The first segment of a prosthetic finger is a smooth metal tube with moving links beside it. It needs a soft grip for handles, which also covers the links. Lengths run from the knuckle pivot, heights from the tube's axis.

- Tube: 12 mm in diameter, round from 9.5 mm on.
- The knuckle pivot lies 12.5 mm below the tube's axis. Round it the knuckle's cheeks, 7.2 to 9 mm off centre, sweep below the tube to a radius of 9.65 mm.
- At the far end the next segment's fork sweeps back to 38.9 mm.
- That segment hinges on the tube's axis at 47.5 mm and folds down to 110 degrees. From 12.5 mm beyond the hinge on, its underside lies 6.5 mm off its own middle line.
- One link each side, 6.35 to 7.15 mm off centre, moves between 3 and 8.7 mm below the axis.
- A flat lead, 2.4 mm wide, runs along the tube's underside. Over the last 5.5 mm toward the knuckle it shifts 4.7 mm sideways.
- A hooked load of up to 157 N bears on it at 20 mm.
- 800 a year.

I mould it in EPDM, soft enough to grip and to slide over the tube. The bore is 11.7 mm, so it holds by its own stretch and needs no glue. It runs from 9.5 to 38.5 mm, as far as the fork allows.

Each link gets a channel from 5.9 to 7.4 mm off centre, 1.5 to 9.2 mm below the axis. The channels open into the bore, so one core forms everything. Outside them 1.1 mm of rubber remains, which makes the sleeve 17 mm wide. A 3.2 mm groove under the tube passes the lead, and a 12 mm wide mouth at the knuckle end lets it shift sideways.

The lower front corner would meet the folded end segment, so a 3.2 mm bevel takes it off. A 1.5 mm bevel on the lower rear corner leaves 0.6 mm to the knuckle's cheeks. The mould parts at mid length, and each half carries half of the core.

CAD program (CadQuery, mm):

```python
"""Sleeve. Soft grip round the tube; it hides both links and the motor's lead.

x and z start at the knuckle pivot; the tube's axis lies at z = 12.5.
"""

import cadquery as cq

TEETH = 25
MODULE = 0.7
PITCH_D = 7.5  # of the worm
CENTRES = (MODULE * TEETH + PITCH_D) / 2  # the height of the tube's axis above the knuckle pivot
TUBE_D = 12
HEAD_END = 9.5
FLEX_WAY_W = 3.2
SLEEVE_L, SLEEVE_W, SLEEVE_TOP, SLEEVE_BOTTOM, SLEEVE_R = 29, 17, 19.4, 2.3, 2
SLEEVE_BORE, SLEEVE_BEVELS, SLEEVE_MOUTH, SLEEVE_EDGE_R = 11.7, (1.5, 3.2), 5.5, 0.5
LINK_WAY, LINK_BRIDGE = (5.9, 7.4, 3.3, 11), 2.2  # y and z of the links' channels, and how far they open into the bore
SLEEVE_WAY_Z, SLEEVE_MOUTH_Z = 6.1, 5.6
SIDES = (1, -1)

end, shoulder = HEAD_END + SLEEVE_L, CENTRES - 1
head_end = cq.Workplane("YZ", origin=(HEAD_END, 0, 0))

sleeve = (
    head_end.moveTo(SLEEVE_W / 2, shoulder)
    .ellipseArc(SLEEVE_W / 2, SLEEVE_TOP - shoulder, 0, 180)
    .lineTo(-SLEEVE_W / 2, SLEEVE_BOTTOM)
    .lineTo(SLEEVE_W / 2, SLEEVE_BOTTOM)
    .close()
    .extrude(SLEEVE_L)
    .edges("|X").edges("<Z").fillet(SLEEVE_R)
    .faces("<X or >X").edges().fillet(SLEEVE_EDGE_R)
)

bore = head_end.center(0, CENTRES).circle(SLEEVE_BORE / 2).extrude(SLEEVE_L)
link_ways = (
    head_end.pushPoints([(side * (LINK_WAY[0] + LINK_WAY[1]) / 2, (LINK_WAY[2] + LINK_WAY[3]) / 2) for side in SIDES])
    .rect(LINK_WAY[1] - LINK_WAY[0], LINK_WAY[3] - LINK_WAY[2])
    .extrude(SLEEVE_L)
    .edges("|X").fillet(0.5)
)
bridge = head_end.center(0, LINK_WAY[3] - LINK_BRIDGE / 2).rect(TUBE_D + 1, LINK_BRIDGE).extrude(SLEEVE_L)
flex_way = (
    head_end.center(0, (SLEEVE_WAY_Z + CENTRES) / 2)
    .rect(FLEX_WAY_W, CENTRES - SLEEVE_WAY_Z)
    .extrude(SLEEVE_L)
)
sleeve = sleeve.cut(bore.union(bridge).union(link_ways).union(flex_way))

for x, inward, bevel in zip((HEAD_END, end), SIDES, SLEEVE_BEVELS):
    sleeve = sleeve.cut(
        cq.Workplane("XZ")
        .polyline([(x, SLEEVE_BOTTOM), (x + inward * bevel, SLEEVE_BOTTOM), (x, SLEEVE_BOTTOM + bevel)])
        .close()
        .extrude(SLEEVE_W, both=True)
    )

mouth = cq.Workplane(origin=(HEAD_END, 0, SLEEVE_MOUTH_Z)).box(
    SLEEVE_MOUTH, TUBE_D, LINK_WAY[3] - 1 - SLEEVE_MOUTH_Z, centered=(False, True, False)
)
result = sleeve.cut(mouth)
```
